The clock hangs from this part, so start with the load: 90 N down on one wall screw, 4 mm shank and 8 mm head. The part closes the back of the case and can be taken off for service.

Interfaces, from the clock's axis:
- It lies on the rear edge of a wall 203 mm square outside, corner radius 21, 1 mm thick.
- Four M3 threads face it at 65 mm sideways and 91.5 mm up and down. They can be about half a millimetre out, because the wall is rolled. The screws have 7.5 mm collars.
- A tray for reaching the battery drops in from outside. Its body is 104 mm square, with 1 mm bend radii where its flanges turn out; these lie on the cover and end 68 mm from the axis.
- Four stick-on rubber feet, 10 mm in diameter, stand at 80 mm by 80 mm.

Dry rooms. 2,000 a year.

A flat plate does all of this, so I cut it by laser from 1 mm DC01 steel and paint it after the tray is welded in. On the 4 mm wall screw, 90 N gives 90 / (4 × 1) = 22.5 MPa, which is low for this steel.

The keyhole's 9 mm entry is centred 76 mm above the axis. That leaves 3.5 mm to the tray's flange. Its slot is 4.5 mm wide and rises 10 mm, so the 8 mm head laps the sheet by 1.75 mm on each side.

The opening is 106 mm square: the tray's 104 mm body plus its two 1 mm bends, which centre it. The four screw holes are 4.2 mm, giving 0.6 mm all round for the scatter of the threads, and the 7.5 mm collars still cover them.

The outline follows the wall, 203 mm square with 21 mm corners, so the edges meet evenly.

The model, in CadQuery:

```python
"""Back cover."""

import cadquery as cq

size = 203
corner_r = 21
sheet = 1
tab_x = 65
tab_hole_in = 10
tab_clear = 4.2  # takes up the scatter of the rolled wall
tab_reach = size / 2 - tab_hole_in
well_w = 104
well_bend = 1
hatch = well_w + 2 * well_bend  # the well drops in and centres on its bends
keyhole_up, keyhole_d, keyhole_slot, keyhole_rise = 76, 9, 4.5, 10  # for a 4 mm wall screw


def tab_places(plane):
    return plane.rarray(2 * tab_x, 2 * tab_reach, 2, 2)


cover = cq.Workplane("XY").rect(size, size).extrude(sheet).edges("|Z").fillet(corner_r)

opening = cq.Workplane("XY").rect(hatch, hatch).extrude(sheet).edges("|Z").fillet(well_bend)
tab_holes = tab_places(cq.Workplane("XY")).circle(tab_clear / 2).extrude(sheet)
keyhole = (
    cq.Workplane("XY")
    .center(0, keyhole_up)
    .circle(keyhole_d / 2)
    .extrude(sheet)
    .center(0, keyhole_rise / 2)
    .slot2D(keyhole_rise + keyhole_slot, keyhole_slot, 90)
    .extrude(sheet)
)

result = cover.cut(opening).cut(tab_holes).cut(keyhole)
```
